This nut joins a press's link to its height screw and passes on the 59 kN of every cut. Heights count from the link pin's axis.

Below, the link's eye is 33.6 mm wide and 78 mm across, on a pin 35 mm thick and 76 long. Above, a Tr44 x 7 spindle offers thread from 72.5 to 214.5 at the normal setting.

A column bored 85 mm slides over the nut and swings round it. Column and spindle can be set 25 mm down and 30 up. At the lowest setting the 85 mm bore ends at 192.5. A stop screw in the column, with a point of 8.5 mm diameter reaching in to 37 mm from the axis, stands at 120.5 normally; it must end the setting both ways. Grease enters through the column at that same height and has to reach the thread.

Expect 2,000 strokes a day in a dusty shop, and an order for 200 a year.

One turned bar of ductile iron does three jobs: fork, nut and stop. At 84.7 mm outside it slides in the column with 0.3 mm of play, and the column's wall keeps the pin from working out.

The fork's slot is 34 mm wide. Beside the pin hole its two cheeks keep about 1,150 mm2, so the cut pulls there with 59,000 / 1,150 = 51 MPa.

The thread is 65 mm long. Countersinks of 4.5 mm at both ends leave eight full turns, which bear about 17 MPa: 59,000 / (8 x 3.14 x 40.5 x 3.5). The nut's top, at 187.5 mm, stays 5 mm below the end of the column's bore at the lowest setting.

Between the guiding lands runs a waist of 72 mm diameter. Its length is the 55 mm of setting plus the stop screw's 8.5 mm point, so its two ends are the stops. It also collects the grease, and a 4 mm hole leads that on into the thread.

CAD program (build123d, mm):

```python
"""Pull nut."""

import math
from collections import namedtuple
from build123d import *

Chamfer = namedtuple("Chamfer", "leg")
BROKEN, BEVEL, NOSE, LEAD = map(Chamfer, (0.5, 1, 1.5, 2))  # edges of cut pieces
PITCH = {4: 0.7, 5: 0.8, 6: 1, 8: 1.25, 10: 1.5, 12: 1.75, 14: 2, 16: 2, 20: 2.5, 44: 7, 84: 2, 13.16: 1.337}
GREASE_WAY = 4
SHAFT_Z = 495
ECCENTRICITY = 12.5
LINK_L = 170
ECCENTRIC_Z = SHAFT_Z + ECCENTRICITY
PIN_Z = ECCENTRIC_Z + LINK_L
SET_DOWN, SET_UP = 25, 30  # height setting; at its top the arm stays 29 under the head, clear of a finger
NUT_GUIDE_D = 85
SPINDLE_D = 44
SPINDLE_Z0 = 750
TR_FLANK = 15
TR_ROOM = 0.5
TR_PLAY = 0.15
TR_LEAN = math.tan(math.radians(TR_FLANK))
NUT_D, NUT_BORE, NUT_BELOW, NUT_ABOVE, NUT_THREAD_L = NUT_GUIDE_D - 0.3, 46, 50, 187.5, 65
FORK_W, FORK_TOP, FORK_R = 34, 48, 10.5
DOG_D = 8.5
DOG_Z = 798
WAIST_D, WAIST = 72, (DOG_Z - PIN_Z - SET_DOWN - DOG_D / 2, DOG_Z - PIN_Z + SET_UP + DOG_D / 2)
THREAD_GREASE_Z = NUT_ABOVE - NUT_THREAD_L / 2 - 2 * PITCH[SPINDLE_D]
WHEEL_ANGLE = -82
NUT_GROOVE_Z = SPINDLE_Z0 - PIN_Z + PITCH[SPINDLE_D] * (6.5 - WHEEL_ANGLE / 360)  # where the nut's groove begins, half a pitch off the spindle's
PIN_D = 35
PIN_PLAY = 0.04
PIN_GRIP = 0.03
Y = Vector(0, 1, 0)


def outline(corners):
    """A face through the corners, rounded or chamfered where a corner says so."""
    with BuildSketch() as face:
        Polygon(*[c[:2] for c in corners], align=None)
        for u, v, edge in (c for c in corners if len(c) == 3):
            corner = face.vertices().sort_by_distance((u, v, 0))[0]
            if isinstance(edge, Chamfer):
                chamfer(corner, edge.leg)
            else:
                fillet(corner, edge)
    return face.sketch


def both_sides(half):
    return [*half, *[(-c[0], *c[1:]) for c in reversed(half)]]


def slab(plane, corners, amount, both=False, edge=0):
    """An extruded outline, with the edges of its two faces rounded."""
    with BuildPart() as part:
        with BuildSketch(plane):
            add(outline(corners))
        extrude(amount=amount, both=both)
        if edge:
            fillet(part.faces().filter_by(plane).edges(), edge)
    return part.part


def turned(corners, axis=Axis.Z):
    """A revolved outline of (radius, place along Z or Y)."""
    with BuildPart() as part:
        with BuildSketch(Plane.XZ if axis == Axis.Z else Plane.XY):
            add(outline(corners))
        revolve(axis=axis)
    return part.part


def rod(at, way, d, length):
    return Solid.make_cylinder(d / 2, length, Plane(origin=at, z_dir=way))


def cut(*tools):
    add(list(tools), mode=Mode.SUBTRACT)


def drill(at, way, d, depth):
    cut(rod(at, way, d, depth))


def trapezoid(male):
    """The groove of the height screw's thread: the radius and the width at its root, and at its mouth."""
    pitch, out = PITCH[SPINDLE_D], 1 if male else -1
    mean, reach = SPINDLE_D / 2 - pitch / 4, pitch / 4 + TR_ROOM
    return [(mean + out * k * reach, pitch / 2 + TR_PLAY * male + 2 * k * reach * TR_LEAN) for k in (-1, 1)]


def trapezoid_thread(male, start, end):
    """Cuts that groove, right-handed, turn by turn from +x at the height `start`."""
    pitch, (root, mouth) = PITCH[SPINDLE_D], trapezoid(male)
    with BuildPart(mode=Mode.PRIVATE) as turn:
        with BuildLine() as path:
            Helix(pitch, pitch, root[0])
        with BuildSketch(Plane.XZ):
            add(outline([(r, side * width / 2) for (r, width), side in ((root, -1), (mouth, -1), (mouth, 1), (root, 1))]))
        sweep(path=path.line, is_frenet=True)
    for k in range(math.ceil((end - start) / pitch)):
        cut(Pos(0, 0, start + k * pitch) * turn.part)


def pull_nut_blank():
    """Both ends of its thread are countersunk at 45 degrees to beyond the root."""
    r, waist, bore, thread, thread_end = NUT_D / 2, WAIST_D / 2, NUT_BORE / 2, (SPINDLE_D - PITCH[SPINDLE_D]) / 2, NUT_ABOVE - NUT_THREAD_L
    return turned([(bore, -NUT_BELOW), (r, -NUT_BELOW, LEAD), (r, WAIST[0]), (waist, WAIST[0]), (waist, WAIST[1]), (r, WAIST[1]),
                   (r, NUT_ABOVE, LEAD), (bore, NUT_ABOVE), (thread, NUT_ABOVE - (bore - thread)), (thread, thread_end + bore - thread), (bore, thread_end)])


with BuildPart() as nut:
    add(pull_nut_blank())
    trapezoid_thread(False, NUT_GROOVE_Z, NUT_ABOVE)
    cut(slab(Plane.YZ, both_sides([(FORK_W / 2, -NUT_BELOW), (FORK_W / 2, FORK_TOP, FORK_R)]), NUT_D, both=True))
    drill((0, -NUT_D, 0), Y, PIN_D - PIN_PLAY - PIN_GRIP, 2 * NUT_D)  # bored; the pin is pressed in, and the column shuts it in
    drill((0, 0, THREAD_GREASE_Z), Y, GREASE_WAY, NUT_D / 2)

result = nut.part
```
